Fingers must be kept out of the belt drive that hangs below a linear slide, between two beams of the customer's frame.

Datum: the motor plate's rear face, x towards the belt; y from the middle, heights from the slide's underside.

- Motor plate: x 0 to 21, y ±44, heights 0 to −110. M4 threads in its sides at x 15.5, heights −52 and −96.
- Belt and lower pulley: up to x 40, y ±26, down to −86.
- The belt comes through an opening in the underside, x 18 to 51, y ±29.
- A tension screw with a 7 mm head sits under the plate at x 5.5 and must stay reachable.
- Beams: from y ±48 outward, down to −40. The guard must come off with them in place.
- Room: x up to 63, heights down to −114.
- Workshop dust and knocks; 800 a year.

Four sides need covering: front, bottom and both flanks. The slide's underside closes the top and the motor plate the back. One sheet with three bends does it, in DC01 steel 1.2 thick, laser cut, tumbled and powder coated.

The sides slip over the motor plate. They are 88.2 apart on an 88 mm plate, which leaves 0.1 each side for the coating. With button heads the guard measures 95 mm, inside the 96 between the beams. Its screws lie below the beams, so a key reaches them from the side and the guard draws off forwards.

The front's inner face stands at x 54.8, beyond the opening in the underside, so that is covered too. The top edge stops 0.8 mm short of the underside.

At the back the guard ends at x 10, 1 mm before the tension screw's head. Corner gaps of 0.5 mm keep the bends from colliding.

CAD program (build123d, mm):

```python
"""Belt guard. A front with two sides and a bottom folded back from it

x counts from the slide's middle: the motor plate's rear face lies at x = 322. Heights count from the slide's underside.
"""

import math
from build123d import *

AXIS_Z = 42  # the ball screw
CLEAR = {3: 3.4, 4: 4.5, 5: 5.5, 6: 6.6, 8: 9}
BELT_PITCH = 5
BELT_TEETH = 70
TEETH = 30
CENTRES = (BELT_TEETH - TEETH) * BELT_PITCH / 2
MOTOR_X, MOTOR_Z = 321, AXIS_Z - CENTRES  # the middle of its flange face
ADAPTER_T = 11
ADAPTER_LOW = -44
TAKE_UP = 3  # the motor slides so far up to slacken the belt, and down to tension it
PLATE_X, PLATE_T, PLATE_Y, PLATE_RIM = MOTOR_X + 1, 21, 44, 5
PLATE_POCKET = MOTOR_X + ADAPTER_T - PLATE_X
PLATE_LOW = MOTOR_Z + ADAPTER_LOW - TAKE_UP - PLATE_RIM
GUARD_SCREW_X = PLATE_X + (PLATE_POCKET + PLATE_T) / 2
GUARD_SCREWS = [(s * PLATE_Y, z) for s in (-1, 1) for z in (-52, -96)]  # y, z; below the user's 40 beams, so that the guard comes off a mounted axis
SHEET_T, BEND_R, CORNER_GAP = 1.2, 1.2, 0.5
BEND_OUT = BEND_R + SHEET_T
GUARD_X, GUARD_BACK = 378, PLATE_X + PLATE_POCKET  # its front face and its rear edge; the tension screw stays open
GUARD_PLAY = 0.8
GUARD_Y = PLATE_Y + 0.1  # inside its sides, with room for the powder coat
GUARD_LOW = PLATE_LOW - GUARD_PLAY - SHEET_T


def outline(corners):
    """A face through corners (u, v) or (u, v, radius)."""
    with BuildSketch() as face:
        Polygon(*[c[:2] for c in corners], align=None)
        for radius in sorted({c[2] for c in corners if len(c) > 2}):
            spots = [c[:2] for c in corners if c[2:] == (radius,)]
            fillet([v for v in face.vertices() if any(math.dist((v.X, v.Y), p) < 1e-6 for p in spots)], radius)
    return face.sketch


def facing(way, *points):
    """Places at the points, with their z axis along way."""
    return [Plane(p, x_dir=(0, 1, 0) if way[0] else (1, 0, 0), z_dir=way).location for p in points]


PY = (0, 1, 0)
NY = (0, -1, 0)
PZ = (0, 0, 1)

inner, bend_z = GUARD_X - SHEET_T, GUARD_LOW + BEND_OUT
with BuildPart() as guard:
    with BuildSketch(Plane.XY.offset(bend_z)):  # front and side bends
        side = [(GUARD_X - BEND_OUT - 1, GUARD_Y), (inner, GUARD_Y, BEND_R)], [(GUARD_X, GUARD_Y + SHEET_T, BEND_OUT), (GUARD_X - BEND_OUT - 1, GUARD_Y + SHEET_T)]
        other = [[(c[0], -c[1], *c[2:]) for c in reversed(run)] for run in side]
        add(outline(side[0] + other[0] + other[1] + side[1]))
    extrude(amount=-bend_z - GUARD_PLAY, dir=PZ)
    for y in (GUARD_Y + SHEET_T, -GUARD_Y):  # sides
        with BuildSketch(Plane.XZ.offset(-y)):
            add(outline([(GUARD_BACK, GUARD_LOW, 2), (GUARD_X - BEND_OUT, GUARD_LOW), (GUARD_X - BEND_OUT, -GUARD_PLAY), (GUARD_BACK, -GUARD_PLAY, 2)]))
        extrude(amount=SHEET_T, dir=NY)
    with BuildSketch(Plane.XZ):  # bottom bend
        add(outline([(GUARD_X - BEND_OUT - 1, GUARD_LOW), (GUARD_X, GUARD_LOW, BEND_OUT), (GUARD_X, bend_z + 1), (inner, bend_z + 1),
                     (inner, GUARD_LOW + SHEET_T, BEND_R), (GUARD_X - BEND_OUT - 1, GUARD_LOW + SHEET_T)]))
    extrude(amount=GUARD_Y - BEND_R, both=True)
    with Locations((GUARD_BACK, 0, GUARD_LOW)):  # bottom
        Box(GUARD_X - BEND_OUT - GUARD_BACK, 2 * (GUARD_Y - CORNER_GAP), SHEET_T, align=(Align.MIN, Align.CENTER, Align.MIN))
    with Locations(*facing(PY, *[(GUARD_SCREW_X, y, z) for y, z in GUARD_SCREWS])):
        Hole(CLEAR[4] / 2, 2 * SHEET_T)

result = guard.part
```
